- A visible trim ring round a robot's wrist joint. It hides the edge of the gear and the heads of its screws.
- It is fixed to the gear's flange: 80 mm in diameter, from 3 to 11 mm out from the casting's face (datum). The motor's flange, also 80 mm in diameter, fills the first 3 mm.
- Screw heads stand on that flange up to 14 mm out, and reach a diameter of 79.5 mm.
- The next link starts 16 mm out and turns past this part; they must not touch.
- Neighbouring castings are 82 to 86 mm across.
- No load beyond knocks and wiping with disinfectant.
- No visible fastening.
- 400 a year, two to a robot.

Nothing loads this ring, so looks, clearance and handling decide it. It is 15 mm long: 1 mm past the screw heads, and 1 mm short of the link that turns beside it.

The bore is 80.1 mm, which slides over the 80 mm flange and leaves a thin gap for adhesive. Bonding keeps screws out of sight. The joint's screws stay within reach: once the link is off, a key passes through the band's open end, and the band comes away with the gear.

A wall of 1.2 mm brings the outside to 82.5 mm, close to the smaller neighbouring casting. Turned from 6061 tube, little metal is wasted. Polishing gives a surface that wipes clean and has no paint to chip at a moving gap. Left bare, though, it dulls with wiping and stains under chlorine or alkaline disinfectants, so the ring is clear anodised after polishing, about 0.01 mm thick, and sealed. The film narrows the bore by at most 0.01 mm, which leaves the adhesive its gap. Chlorine and alkali attack that film too, so the robot's instructions must name near-neutral disinfectants and rule those out. Both ends have 0.3 mm chamfers, so no sharp edge meets a cloth or a finger.

The part in CadQuery (millimetres):

```python
"""Small band."""

import cadquery as cq

FLANGE_T = 3

ring_d = 80
ring_t = 8
screw = 3
band_l = FLANGE_T + ring_t + screw + 1
edge = 0.3

result = (
    cq.Workplane("XY")
    .circle((ring_d + 2.5) / 2)
    .circle((ring_d + 0.1) / 2)
    .extrude(band_l)
    .edges("%CIRCLE")
    .chamfer(edge)
)  # polished, then clear anodised 0.01 thick and sealed
```
